- Datum: front joint face of this end wall, z = 0, plus toward the shaft's output end.
- It supports the rear bearing of a servo motor and carries the encoder and its cover.
- Brake housing in front: 80 mm across its four faces, each 52 mm wide, corners cut back to a 79 mm circle; bore 74 H7, 5 mm deep. Encoder cover behind, face at z = -7: bore 65 H7, 5 mm deep. Both joints sealed.
- Bearing 6202 (15 x 35 x 11) from z = 8 to -3, free to slide; 104 N radial. Behind it a wave washer, 1.7 mm high at work, pushes with 60 N.
- Shaft, 12 mm, passes through.
- Four M4 tie screws end here, at (-21.5, 35.5) and every 90 degrees, 1500 N each. Cover screws, M3, at (21.5, 35) and every 90 degrees.
- Encoder: spring plate on z = -7, M3 screws at x = ±26. Its 32 mm ring must be free to move forward a few tenths.
- Splashes outside; 20,000 made yearly.

The bearing must sit true to the front register and the encoder cover must seal behind, so both sides are turned. The body is die cast in A380, which gives hub, ribs and bosses in one shot.

A 41 mm hub reaches forward round the bearing, stiffened by four 2.5 mm ribs. The seat is bored to 35.02 mm, so the outer ring can slide as the motor warms. Its floor lies at z = -4.7, which gives the wave washer its 1.7 mm.

Behind that floor a relief of 45 x 1 mm gives the encoder's spring plate room to flex. Only 1.3 mm of metal remains between the two, but it carries just the washer's 60 N.

The tie screws thread through the full 7 mm. They and the cover screws lie outside both O-rings, so through holes do no harm. The encoder's screws have bosses that lengthen their thread from 4 to 6 mm.

The model, in build123d:

```python
"""Rear shield."""

import functools
import math
from build123d import *

FRAME = 80
FLANGE_T = 8
STATOR_HOUSING_L = 94
PLATE_T = 7  # this shield, and the plate between the stator and brake housings
BRAKE_HOUSING_L = 47
HOUSING_Z = -FLANGE_T
PLATE_Z = HOUSING_Z - STATOR_HOUSING_L
BRAKE_Z = PLATE_Z - PLATE_T
REAR_Z = BRAKE_Z - BRAKE_HOUSING_L
FACE_W = 52
ROOT_D = 79  # the corners are cut back to this circle
TIE_AT = (-21.5, 35.5)
M3, M4 = 3, 4
STOCK = 0.5  # left on machined faces
DRAFT = 1.5
CORE_DRAFT = 3
CAST_R = 1
ROOT_R = 0.6
LEAD_IN = 0.5
EDGE_BREAK = 0.3  # where a turned face runs out within reach of a hand
WEB_T = 4
REGISTER_D = 74  # H7
REGISTER_L = 4
REGISTER_WALL = 3
REGISTER_PLAY = 0.06
RING_AT = 1.7  # from the shoulder
RING_GROOVE_W = 2
RING_GROOVE_DEPTH = 1.2
RIB_T = 2.5
RIBS = 8
REAR_BEARING = (15, 35, 11)  # 6202
REAR_BEARING_Z = -148
SLIDE_PLAY = 0.02
WAVE_WASHER = (29, 34.6, 0.4, 1.7)  # bore, outside, sheet, working height
REAR_HUB_D = 41
REAR_BORE = 18
MOUNT_RELIEF = (45, 1)  # diameter and depth of the room in the rear shield that the spring mount flexes into
ENCODER_SCREW_R = 26
ENCODER_BOSS = (6, 2)
COVER_BORE = 65  # H7
COVER_SCREW_AT = (21.5, 35)


def slope(degrees):
    return math.tan(math.radians(degrees))


def polar(radius, degrees):
    return radius * math.cos(math.radians(degrees)), radius * math.sin(math.radians(degrees))


def turned(point, degrees):
    c, s = polar(1, degrees)
    return point[0] * c - point[1] * s, point[0] * s + point[1] * c


def pinwheel(point):
    return [turned(point, 90 * k) for k in range(4)]


def ring_of(count, radius, start=0):
    return [polar(radius, start + 360 / count * k) for k in range(count)]


def outline(points, plane=Plane.XY):
    """A closed polygon; a point's third number is the radius of that corner."""
    with BuildSketch(plane) as sketch:
        with BuildLine():
            Polyline(*[p[:2] for p in points], close=True)
        make_face()
        for x, y, radius in (p for p in points if len(p) > 2):
            fillet(sketch.vertices().sort_by_distance((x, y, 0))[0], radius)
    return sketch.sketch


def half_section(points):
    return outline(points, Plane.XZ)


def outside_of(contour):
    """What a turning tool takes off along a contour of (radius, z) that starts at the free end."""
    return half_section([*contour, (FRAME, contour[-1][1]), (FRAME, contour[0][1])])


def inside_of(contour):
    """What a boring bar takes out along a contour of (radius, z)."""
    return half_section([*contour, (0, contour[-1][1]), (0, contour[0][1])])


def groove_section(r0, r1, z0, z1):
    return half_section([(r0, z0), (r1, z0), (r1, z1), (r0, z1)])


def register_contour(bore, shoulder, way):
    """A spigot for that bore, from its tip to its shoulder and out over the joint face."""
    r, tip = (bore - REGISTER_PLAY) / 2, shoulder + way * REGISTER_L
    return [(r - 2 * LEAD_IN, tip + way * LEAD_IN), (r, tip - way * LEAD_IN), (r, shoulder), (FRAME * 0.72, shoulder)]


def ring_groove(bore, shoulder, way):
    middle = shoulder + way * RING_AT
    return bore / 2 - RING_GROOVE_DEPTH, bore / 2, middle - RING_GROOVE_W / 2, middle + RING_GROOVE_W / 2


def bore_mouth(d, face, way):
    """The chamfered start of a bore in a face that looks along way."""
    return [(d / 2 + 2 * LEAD_IN, face + way * LEAD_IN), (d / 2, face - way * LEAD_IN)]


def rim(part, z):
    """The outline of a piece's joint face at that height."""
    return max((face.outer_wire() for face in part.faces().filter_by_position(Axis.Z, z - 0.01, z + 0.01)), key=lambda wire: wire.length)


def cast_spigot(bore, shoulder, way, length=REGISTER_L):
    """Half the section of a spigot as cast."""
    r, root = bore / 2 + STOCK, shoulder + way * STOCK
    foot = r + length * slope(CORE_DRAFT)
    return [(0, shoulder), (foot + 1, shoulder), (foot + 1, root), (foot, root, ROOT_R), (r - 0.1, shoulder + way * length), (0, shoulder + way * length)]


def frame_outline(inset=0.0, corner=1.2):
    """The cross of four faces with its corners cut back to a circle."""
    with BuildSketch() as sketch:
        Rectangle(FRAME - 2 * inset, FACE_W - 2 * inset)
        Rectangle(FACE_W - 2 * inset, FRAME - 2 * inset)
        Circle(ROOT_D / 2 - inset)
        fillet(sketch.vertices(), corner)
    return sketch.sketch


def cast_hub(radius, root, tip):
    """Half the section of a hub or boss, with its draft and the radius at its root."""
    foot, sunk = radius + abs(tip - root) * slope(DRAFT), root - math.copysign(1, tip - root)
    return half_section([(0, sunk), (foot + 1, sunk), (foot + 1, root), (foot, root, ROOT_R), (radius, tip), (0, tip)])


def ring_pockets(inner, outer, ribs, rib, face, floor, draft=CORE_DRAFT):
    """The steel that cores a ring out between ribs, from a face to a floor."""
    with BuildPart() as pockets:
        with BuildSketch(Plane.XY.offset(face)) as mouths:
            Circle(outer)
            Circle(inner, mode=Mode.SUBTRACT)
            with PolarLocations(outer / 2, ribs, 180 / ribs):
                Rectangle(outer + 2, rib, mode=Mode.SUBTRACT)
            fillet(mouths.vertices(), 2)
        extrude(amount=floor - face, taper=draft)
        fillet(pockets.edges().filter_by_position(Axis.Z, floor - 0.01, floor + 0.01), CAST_R)
    return pockets.part


PLATE_PARTING = STOCK
WEB_Z = WEB_T - PLATE_T


def plate_blank():
    """The shield's outline, with stock on either face and the front spigot as cast."""
    with BuildPart() as blank:
        extrude(frame_outline().moved(Location((0, 0, PLATE_PARTING))), amount=-PLATE_T - 2 * STOCK, taper=DRAFT)
        revolve(half_section(cast_spigot(REGISTER_D, 0, 1)), Axis.Z)
    return blank.part


def screw_boss(d, height):
    """It stands on a plate's web."""
    with BuildPart() as boss:
        revolve(cast_hub(d / 2, WEB_Z, WEB_Z + height), Axis.Z)
    return boss.part


REAR_HUB_TIP = REAR_BEARING_Z - REAR_Z + LEAD_IN
WASHER_Z = REAR_BEARING_Z - REAR_BEARING[2] - WAVE_WASHER[3]
REAR_SEAT_D = REAR_BEARING[1] + SLIDE_PLAY
REAR_SEAT = [*bore_mouth(REAR_SEAT_D, REAR_HUB_TIP, 1), (REAR_SEAT_D / 2, WASHER_Z - REAR_Z), (REAR_BORE / 2 - 1, WASHER_Z - REAR_Z)]
PILOT_BORE = COVER_BORE - 2 * REGISTER_WALL
RELIEF_Z = MOUNT_RELIEF[1] - PLATE_T
ENCODER_SEAT = [
    (PILOT_BORE / 2, -PLATE_T - REGISTER_L - LEAD_IN), (PILOT_BORE / 2, -PLATE_T),
    (MOUNT_RELIEF[0] / 2, -PLATE_T), (MOUNT_RELIEF[0] / 2, RELIEF_Z), (REAR_BORE / 2 - 1, RELIEF_Z),
]
ENCODER_SCREWS = ring_of(2, ENCODER_SCREW_R)


@functools.cache
def rear_shield_casting():
    ring, back, hub, seat = REGISTER_D / 2 - REGISTER_WALL, -PLATE_T - STOCK, REAR_HUB_D / 2, REAR_SEAT_D / 2 - STOCK
    floor, tip, relief = WASHER_Z - REAR_Z + STOCK, -PLATE_T - REGISTER_L, MOUNT_RELIEF[0] / 2 - STOCK
    with BuildPart() as shield:
        add(plate_blank())
        revolve(half_section(cast_spigot(COVER_BORE, -PLATE_T, -1)), Axis.Z)
        revolve(cast_hub(hub, REGISTER_L, REAR_HUB_TIP), Axis.Z)
        add(ring_pockets(hub + 1, ring, RIBS // 2, RIB_T, REGISTER_L, WEB_Z), mode=Mode.SUBTRACT)
        revolve(half_section([
            (0, REAR_HUB_TIP), (seat + 0.3, REAR_HUB_TIP), (seat - 0.3, floor, ROOT_R), (REAR_BORE / 2 + 0.3, floor),
            (REAR_BORE / 2, RELIEF_Z - STOCK), (relief - 0.1, RELIEF_Z - STOCK, ROOT_R), (relief + 0.1, back),
            (PILOT_BORE / 2 - STOCK - 0.1, back, ROOT_R), (PILOT_BORE / 2 - 0.3, tip), (0, tip),
        ]), Axis.Z, mode=Mode.SUBTRACT)
        with Locations(*ENCODER_SCREWS):
            add(screw_boss(*ENCODER_BOSS))
    return shield.part


with BuildPart() as shield:
    add(rear_shield_casting())
    for bore, shoulder, way in ((REGISTER_D, 0, 1), (COVER_BORE, -PLATE_T, -1)):
        revolve(outside_of(register_contour(bore, shoulder, way)), Axis.Z, mode=Mode.SUBTRACT)
        revolve(groove_section(*ring_groove(bore, shoulder, way)), Axis.Z, mode=Mode.SUBTRACT)
    for contour in (REAR_SEAT, ENCODER_SEAT):
        revolve(inside_of(contour), Axis.Z, mode=Mode.SUBTRACT)
    chamfer(rim(shield.part, -PLATE_T).edges(), EDGE_BREAK)
    with Locations(*pinwheel(TIE_AT)):
        Hole(M4 / 2)
    with Locations(*pinwheel(COVER_SCREW_AT), *ENCODER_SCREWS):
        Hole(M3 / 2)

result = shield.part
```
